Two planetary stages run inside this fixed gear, which also has to be the gearbox's outer wall. z = 0 is its motor end.

First planets: 36 teeth, on a 9 mm radius, z 5.4 to 9.9. Second planets: 27 teeth, on a 10.8 mm radius, z 13.7 to 20.7. All are module 0.4, 20°, profile shift −0.5, thinned by 0.012 mm, and need about 0.06 mm of radial room. A 31 mm carrier turns at z 20.8 to 25.6.

The end pieces have shoulders at z = 0 and z = 31, with spigots 35.48 mm across and 5 mm long reaching in. The one at z = 31 is bolted to the machine. Each spigot has four 90° conical recesses, a quarter turn apart and 2.55 mm from its shoulder, for the points of M3 × 4 screws, which should pull the joint shut.

Shocks reach 15 N m, or 231 N on each second planet's tooth; normal work is 7 N m. Greased inside, dry room outside, 43 mm square. 20,000 a year.

Both stages ask for the same gear: 2 × 9 / 0.4 + 36 = 81 and 2 × 10.8 / 0.4 + 27 = 81 teeth. So one broach can cut the whole bore in one pass.

The seats are 35.5 mm across, outside the 33 mm root circle, so the broach never touches them. They are 5.1 mm deep, so the shoulders meet first. Teeth end at 31.5 mm, clear of the carrier, and are thinned by 0.03 mm for 0.058 mm of radial room.

Outside it is 42 mm, which leaves 4.5 mm over the roots and 3.25 mm at the seats, enough for M3 threads. Four tapped holes at each end stand 2.6 mm from the face, 0.05 mm further than the recesses, so the cone points draw the joint shut. A shock puts 15,000 / (17.75 × 4) = 211 N on each at z = 31.

The material is 42CrMo4 tube, tempered to about 30 HRC, which can still be broached and needs no hardening afterwards. It is blackened against rust.

CAD program (CadQuery, mm):

```python
"""Ring gear."""

from math import acos, cos, degrees, pi, radians, sin, tan
import cadquery as cq

EDGE = 0.3
M3 = 3
RING_D, RING_L = 42, 31
SPIGOT_D = 35.5
SEAT_L = 5.1
SET_Z = 2.6
SET_SINK = 3.3
MODULE, PRESSURE_ANGLE, SHIFT = 0.4, 20, 0.5
FIXED_BACKLASH = 0.03  # off the thickness of the ring's teeth
RING_TEETH = 81
RING_TIP_D = 31.5


def polar(r, angle):
    return r * cos(radians(angle)), r * sin(radians(angle))


def involute_teeth(teeth, shift, root_r, tip_r, thinning):
    """Outline of a spur gear with a tooth on +x."""
    base_r = MODULE * teeth / 2 * cos(radians(PRESSURE_ANGLE))
    thickness = MODULE * (pi / 2 + 2 * shift * tan(radians(PRESSURE_ANGLE))) - thinning

    def half_angle(r):
        a, b = radians(PRESSURE_ANGLE), acos(base_r / r)
        return degrees(thickness / (MODULE * teeth) + tan(a) - a - tan(b) + b)

    mid_r = root_r + (tip_r - root_r) * 0.4
    foot, mid, top = half_angle(root_r), half_angle(mid_r), half_angle(tip_r)
    pitch = 360 / teeth
    outline = cq.Workplane("XY").moveTo(*polar(root_r, -foot))
    for i in range(teeth):
        at = i * pitch
        outline = (
            outline.threePointArc(polar(mid_r, at - mid), polar(tip_r, at - top))
            .threePointArc(polar(tip_r, at), polar(tip_r, at + top))
            .threePointArc(polar(mid_r, at + mid), polar(root_r, at + foot))
            .threePointArc(polar(root_r, at + pitch / 2), polar(root_r, at + pitch - foot))
        )
    return outline.close()


def ring_spaces():
    """The ring's toothed bore, with one of its teeth on +x."""
    root_r = MODULE * (RING_TEETH / 2 + 1.25 - SHIFT)
    return (
        involute_teeth(RING_TEETH, -SHIFT, RING_TIP_D / 2, root_r, -FIXED_BACKLASH)
        .extrude(RING_L)
        .rotate((0, 0, 0), (0, 0, 1), 180 / RING_TEETH)
    )


ring = (
    cq.Workplane("XY")
    .circle(RING_D / 2)
    .extrude(RING_L)
    .faces("<Z")
    .workplane()
    .hole(SPIGOT_D, SEAT_L)
    .faces(">Z")
    .workplane()
    .hole(SPIGOT_D, SEAT_L)
    .faces("<Z or >Z")
    .edges()
    .chamfer(EDGE)
)

# Four places round the axis, each with its z pointing outward.
for normal in [(0, -1, 0), (1, 0, 0), (0, 1, 0), (-1, 0, 0)]:
    origin = tuple(RING_D / 2 * n for n in normal)
    side = cq.Workplane(cq.Plane(origin=origin, xDir=(0, 0, 1), normal=normal))
    ring = (
        ring.copyWorkplane(side)
        .pushPoints([(SET_Z, 0), (RING_L - SET_Z, 0)])
        .cskHole(M3, SET_SINK, 90, depth=(RING_D - SPIGOT_D) / 2 + 1)
    )

result = ring.cut(ring_spaces())
```
